In a toy's gearbox, this gear turns the motor's drive from a level axis to an upright one and passes it on. Heights are from its lower running face, in mm.

- It turns on a fixed steel pin of diameter 2, over a pad of diameter 4. The lid stops it at 11.5.
- Driver: 8 teeth, module 0.5, tip radius 2.575, root radius 1.575, axis level at height 4.2. It covers radii 5.5 to 9.5 from the pin.
- Follower: 32 teeth, module 0.5, shifted -0.25, axis 10.5 away, teeth at heights 8.8 to 11.1.
- Reductions: 3.5:1 at the driver, 3.2:1 at the follower.
- 2,570 rpm. With the motor stalled, 12 mN m.
- The housing leaves a radius of 8.4 round the lower part.
- 200,000 a year.

The ratios fix 28 crown teeth below and 10 spur teeth above, so I mould both as one acetal piece, and no joint has to carry torque. The crown's teeth stand on a disc of 16.1 mm, between radii 6.8 and 8 mm. They reach to 1.775 mm from the driver's axis, 0.2 mm short of its roots.

A stem joins the two toothings, because the follower lies well above the driver. The upper teeth run from 7.8 to 11.3 mm, so they overlap the follower at both ends. Ten teeth are few, so I shift them by +0.25 to match the follower's -0.25. That keeps the distance at 10.5 mm and leaves 0.95 mm of wall over the bore.

The bore is 2.1 mm, a radial play of 0.05 mm, because teeth this small can't bear more wander. Only a small face, 4 mm across, runs on the pad. The gate lies in a dimple outside it, 0.6 mm above its level, so its stub can't rub.

The part in FreeCAD (millimetres):

```python
"""First gear."""

import math
import FreeCAD as App
import Part
from FreeCAD import Vector

DRAFT = 0.7
THIN_WALL = 1.4
GATE_SINK, GATE_SINK_W = 0.6, (1.5, 2.3)
FINE, FINE_BACKLASH = 0.5, 0.12
FIRST_CROWN, FIRST_PINION = 28, 10
SHIFT, SHIFTED_ADDENDUM = 0.25, 0.9
FINE_CROWN = (3.55, 5.4, 0.4)
CROWN_FOOT = 1.75
FIRST_CROWN_R = (6.8, 8)
SHAFT_D = 2
PLAY = 0.05
RUN_R = SHAFT_D / 2 + PLAY
HIGH_DECK = 23.6
GEAR_TOP = 26.1
CROWN_FLOOR = 12.7
PAD_R = 2
PAD_H = 0.6
MOTOR_Z = 19
GEAR_GATE_X = 3.5


def polar(radius, angle):
    return Vector(radius * math.cos(math.radians(angle)), radius * math.sin(math.radians(angle)), 0)


def lean(length):
    return length * math.tan(math.radians(DRAFT))


FIRST_Z = CROWN_FLOOR + THIN_WALL + PAD_H + 0.1


def between(x0, x1, y0, y1, z):
    corners = [Vector(x0, y0, z), Vector(x1, y0, z), Vector(x1, y1, z), Vector(x0, y1, z)]
    return Part.makePolygon(corners + corners[:1])


def turned(profile):
    """A body of revolution about z, from (radius, z) all round its section."""
    points = [Vector(r, 0, z) for r, z in profile]
    face = Part.Face(Part.makePolygon(points + points[:1]))
    return face.revolve(Vector(0, 0, 0), Vector(0, 0, 1), 360)


def spur(module, teeth, backlash, shift=0, addendum=1, dedendum=1.25):
    """An involute gear of 20 degrees with a tooth on +x; it takes half of the backlash."""
    pressure = math.radians(20)
    pitch_r = module * teeth / 2
    base_r, tip_r, root_r = pitch_r * math.cos(pressure), pitch_r + module * (shift + addendum), pitch_r + module * (shift - dedendum)
    thickness = module * (math.pi / 2 + 2 * shift * math.tan(pressure)) - backlash / 2

    def flank(radius, at, hand):
        roll = math.acos(min(1, base_r / radius))
        half = thickness / (2 * pitch_r) + math.tan(pressure) - pressure - math.tan(roll) + roll
        return polar(radius, at + hand * math.degrees(half))

    low_r = max(base_r, root_r)
    mid_r = 0.6 * low_r + 0.4 * tip_r
    edges = []
    for at in (360 * k / teeth for k in range(teeth)):
        if low_r > root_r:
            edges.append(Part.makeLine(flank(root_r, at, -1), flank(low_r, at, -1)))
        edges.append(Part.Arc(*(flank(r, at, -1) for r in (low_r, mid_r, tip_r))).toShape())
        edges.append(Part.makeLine(flank(tip_r, at, -1), flank(tip_r, at, 1)))
        edges.append(Part.Arc(*(flank(r, at, 1) for r in (tip_r, mid_r, low_r))).toShape())
        if low_r > root_r:
            edges.append(Part.makeLine(flank(low_r, at, 1), flank(root_r, at, 1)))
        edges.append(Part.Arc(flank(root_r, at, 1), polar(root_r, at + 180 / teeth), flank(root_r, at + 360 / teeth, -1)).toShape())
    return Part.Face(Part.Wire(edges))


def crown(module, teeth, radii, root_z, form, start=0):
    """A ring of crown teeth for the 8-tooth pinion, standing on root_z."""
    height, foot, land = module * (form[1] - form[0]), module * CROWN_FOOT / 2, module * form[2] / 2
    root = between(*radii, -foot, foot, root_z)
    tip = between(radii[0] + lean(height), radii[1] - lean(height), -land, land, root_z + height)
    tooth = Part.makeLoft([root, tip], True, True)
    return [tooth.rotated(Vector(0, 0, 0), Vector(0, 0, 1), start + 360 * k / teeth) for k in range(teeth)]


def crown_disc_r(module, radii):
    return math.hypot(radii[1], module * CROWN_FOOT / 2) + 0.05


def hole(radius, length, lead=0.2):
    """A bore for a 2 mm shaft, with a lead-in at both ends."""
    return turned([(0, 0), (radius + lead, 0), (radius, lead), (radius, length - lead), (radius + lead, length), (0, length)])


def gate_dimple(depth=GATE_SINK):
    floor, mouth = (width / 2 for width in GATE_SINK_W)
    return Part.makeCone(mouth, floor, depth, Vector(GEAR_GATE_X, 0, 0))


root_z, teeth_z, top = MOTOR_Z - FINE_CROWN[1] * FINE - FIRST_Z, HIGH_DECK - 1 - FIRST_Z, GEAR_TOP - FIRST_Z
disc_r = crown_disc_r(FINE, FIRST_CROWN_R)
gear = turned([(0, 0), (PAD_R, 0), (PAD_R + 0.2, 0.2), (disc_r, 0.2), (disc_r, root_z), (3.3, root_z), (3.15, teeth_z), (0, teeth_z)])
pinion = spur(FINE, FIRST_PINION, FINE_BACKLASH, SHIFT, SHIFTED_ADDENDUM).extrude(Vector(0, 0, top - teeth_z))
pinion.translate(Vector(0, 0, teeth_z))
gear = gear.multiFuse(crown(FINE, FIRST_CROWN, FIRST_CROWN_R, root_z, FINE_CROWN) + [pinion]).removeSplitter()
gear = gear.cut(hole(RUN_R, top)).cut(gate_dimple())

result = gear
Part.show(result)
```
